- Half of the first fixed blade row in a turbomolecular pump; two halves make the row. 1,000 halves a year.
- It turns back gas thrown down by the rotor row above (45° blades) toward the next row (35°). The rotor turns clockwise seen from above, and these blades lean the other way.
- Datum: underside of the outer rim. The rotor row above starts at +14 mm; the one below ends at -3 mm. The rotor hub between them is 108 mm across.
- The rim is pinched between flat rings, 304 mm inside and 320 mm outside, within a lip of 320.12 mm bore.
- It slides in from the side, with the rotor in place.
- An in-rush of air may put 100 mbar across it. It must neither yield nor touch the rotor.
- Corrosive exhaust gas. Cost matters: each pump holds fourteen halves of this sort.

One flat sheet can make the whole half. A laser slits 1.5 mm aluminium 5052-H32, soft enough to bend at a 1.5 mm radius, and a die lifts 22 blades to 40°, midway between the rotor rows. Nickel plating follows.

Each blade rises along one edge from a radial spoke, since a press cannot twist a blade held at both ends. The tallest point is 11 mm above the datum, which leaves 3 mm to the rotor above and 3 mm below. The inner rim clears the hub by 1.5 mm.

The spokes are 2.4 mm wide to keep the row open, but 100 mbar bends each with about 550 N·mm at the outer rim. A plain strip would see over 550 MPa there. So each spoke flares by 8 mm over its last 13 mm, and the stress falls to about 140 MPa, against a yield near 190.

The outside is 319.8 mm across, and the halves leave 0.2 mm between them.

CAD program (CadQuery, mm):

```python
"""Inlet stator."""

from math import cos, radians, sin, tan
import cadquery as cq

STATORS = {"inlet": ((316,), 54, 22, 40, 1.5), "upper": ((287,), 63, 23, 34, 1.5),
           "middle": ((265.5, 244), 74, 31, 27, 1.2), "lower": ((227, 210, 193), 88, 29, 20, 1.2)}
SPOKE, FLARE_W, FLARE_L, SLIT, BEND_R, HUB_GAP, INNER_RIM = 2.4, 8, 12, 1.2, 1.5, 1.5, 4
BLADE_END_R = 150
STATOR_R = 160


def stator_layout(kind):
    """Inner radius, the angles of the spokes, and the plans of one window and of its blade beside a spoke on x."""
    _, hub, count, angle, _ = STATORS[kind]
    pitch, inner, knee = 180 / (count + 0.8), hub + HUB_GAP, BLADE_END_R - FLARE_L

    def plan(slit, tilt):
        root, tip = inner + INNER_RIM + slit, BLADE_END_R + SLIT - slit
        return [(root, 0), (tip, 0), *[(x, (x * tan(radians(pitch)) - SPOKE - flare - slit) * cos(radians(tilt)))
                                       for x, flare in ((tip, FLARE_W), (knee, 0), (root, 0))]]

    return inner, [pitch * (i + 0.55) for i in range(count)], plan(0, 0), plan(SLIT, angle)


def stator_blade(kind):
    """One blade beside a spoke on x: a bent strip of sheet, trimmed to its plan."""
    *_, angle, sheet = STATORS[kind]
    a, outer = radians(angle), BEND_R + sheet

    def bend(r, turn, length=0):
        return r * sin(turn) + length * cos(a), outer - r * cos(turn) + length * sin(a)

    strip = (
        cq.Workplane("YZ")
        .moveTo(0, 0)
        .threePointArc(bend(outer, a / 2), bend(outer, a))
        .lineTo(*bend(outer, a, 20))
        .lineTo(*bend(BEND_R, a, 20))
        .lineTo(*bend(BEND_R, a))
        .threePointArc(bend(BEND_R, a / 2), (0, sheet))
        .close()
        .extrude(STATOR_R)
    )
    plan = cq.Workplane("XY").workplane(offset=-1).polyline(stator_layout(kind)[3]).close().extrude(30)
    return strip.intersect(plan)


def stator_frame(kind):
    inner, spokes, window, _ = stator_layout(kind)
    sheet = STATORS[kind][4]
    frame = (
        cq.Workplane("XY")
        .circle(STATOR_R - 0.1)
        .circle(inner)
        .extrude(sheet)
        .intersect(
            cq.Workplane("XY", origin=(0, 0.1, 0))
            .box(2 * STATOR_R + 2, STATOR_R, sheet, centered=(True, False, False))
        )
    )
    opening = cq.Workplane("XY").workplane(offset=-1).polyline(window).close().extrude(sheet + 2)
    for a in spokes:
        frame = frame.cut(opening.rotate((0, 0, 0), (0, 0, 1), a))
    return frame


kind = "inlet"

# a press lifts each blade from a spoke along its edge, as it cannot twist one on two necks
blade = stator_blade(kind)
half = stator_frame(kind)
for a in stator_layout(kind)[1]:
    half = half.union(blade.rotate((0, 0, 0), (0, 0, 1), a))

result = half
```
